Four are needed a year, two for each inspection rover, to tie the tops of its side walls together and to hold the posts of the deck that carries its arm. The walls' inner faces are 286 mm apart, and their top flanges, 3 mm thick, leave 232 mm open between them; the part lies directly below these flanges. From the rover's centre line, M4 studs 8 mm long come down through the flanges at 125 mm to each side, and an M4 × 8 screw from below holds a 1.6 mm thick cable clip at 68 mm to one side. When the rover drops off a kerb, each post pushes down with about 200 N.

The job is a straight tie with three threads, so I saw it from 20 × 8 mm flat bar in 6061 and tap it. Nothing needs milling.

At 280 mm it fits between the walls with 3 mm to spare at each end, and lies 24 mm under each flange, which leaves room for a weld. The thickness comes from the threads. The studs have 5 mm left after the flange and the clip's screw 6.4 mm, so 8 mm of bar holds both without a nut.

It is also strong enough. A post stands 18 mm from the wall, so 200 N bends the bar with 3,600 N mm, or 17 MPa in a section of 20 × 8 mm. The clip's hole is drilled in both ribs, so that they are the same part.

The part in build123d (millimetres):

```python
"""Rib."""

from build123d import *

RIB_W, RIB_H, RIB_L = 20, 8, 280
POST_Y = 125
TETHER_Y = 78
P_CLIP_ARM = 10
BELOW = (Align.CENTER, Align.CENTER, Align.MAX)


def top(points, z):
    return [Pos(x, y, z) for x, y in points]


def lifted(places, height):
    return [place * Pos(0, 0, height) for place in places]


def drill(places, d, depth):
    with Locations(*lifted(places, 0.01)):
        Cylinder(d / 2, depth + 0.02, align=BELOW, mode=Mode.SUBTRACT)


with BuildPart() as rib:
    Box(RIB_W, RIB_L, RIB_H, align=BELOW)
    drill(top([(0, -POST_Y), (0, POST_Y), (0, TETHER_Y - P_CLIP_ARM)], 0), 4, RIB_H)

result = rib.part
```
